- Fixed axle for a pair of track wheels on an all-terrain wheelchair. It doesn't turn.
- Datum: the axle's middle. Two frame plates with 20.4 mm holes lie at 44–50 mm to either side.
- One ball bearing per wheel, 20 mm bore and 12 mm wide, at 69–81 mm. Loose spacers fill the gaps between plates and bearings. A third, 87.5 mm long, lies between the two plates, and the bolts draw the plates onto it.
- At each end a washer, 32 mm across and 3 mm thick, must press on the bearing's inner ring at 81 mm and clamp the whole stack. An M10 × 25 bolt holds it.
- Worst load: 3,260 N on one bearing, with the chair's whole weight on one wheel.
- Wet, muddy, no maintenance. 3,000 a year.

The stack measures 162 mm over the bearings, or 161.5 mm once the plates are drawn onto the spacer between them, and the axle is 160 mm. The washers therefore land on the bearing rings before they reach the axle, and the bolts clamp the stack.

Bending is worst at the plate's outer face, 25 mm from the bearing's middle: 3,260 × 25 = 81.5 N m. With the tapping hole taken off, that is about 108 MPa. This is modest enough for free-cutting steel, which suits a part that is all turning and tapping.

The diameter is 19.98 mm, so bearings and spacers slide on by hand. Each end has an M10 thread 28 mm deep, of which the bolt uses 21 mm, and a 1 mm chamfer to lead into the bearings. Zinc plating keeps rust from locking the bearings on.

The part in build123d (millimetres):

```python
"""Axle. 2 shorter than the stack over its bearings, before the bolts draw that together by 0.5"""

from math import radians, tan
from build123d import *

PITCH = {5: 0.8, 6: 1, 8: 1.25, 10: 1.5}
WHEEL_U = 68
BEARING_W = 12
BEARING_Z = 1
AXLE_D = 19.98
AXLE_TAP = 28
AXLE_LENGTH = 2 * (WHEEL_U + BEARING_Z + BEARING_W) - 2


def outline(corners, radii=0):
    """A polygon with one corner radius, or one for each corner."""
    radii = radii if isinstance(radii, (list, tuple)) else [radii] * len(corners)
    with BuildSketch() as shape:
        turning = sum(a[0] * b[1] - a[1] * b[0] for a, b in zip(corners, corners[1:] + corners[:1]))
        Polygon(*(corners if turning > 0 else corners[::-1]), align=None)
        for corner, radius in zip(corners, radii):
            if radius:
                fillet(shape.vertices().sort_by_distance((*corner, 0))[0], radius)
    return shape.sketch


def turned(profile, radii=0):
    """A solid of revolution about z from its (r, z) corners."""
    with BuildPart() as part:
        revolve(Plane.XZ * outline(profile, radii), Axis.Z)
    return part.part


d = AXLE_D
start = -AXLE_LENGTH / 2
end = AXLE_LENGTH / 2
thread = 10
depths = (AXLE_TAP, AXLE_TAP)

with BuildPart() as bar:
    with Locations((0, 0, start)):
        Cylinder(d / 2, end - start, align=(Align.CENTER, Align.CENTER, Align.MIN))
    chamfer(bar.edges().filter_by(GeomType.CIRCLE), 1)
    core = (thread - PITCH[thread]) / 2
    for z, way, depth in zip((start, end), (1, -1), depths):
        if depth:
            drilled = depth + 6
            hole = [(0, 0), (thread / 2, 0), (thread / 2, depth), (core, depth), (core, drilled), (0, drilled + core * tan(radians(31)))]
            add(turned([(r, z + way * k) for r, k in hole]), mode=Mode.SUBTRACT)

result = bar.part
```
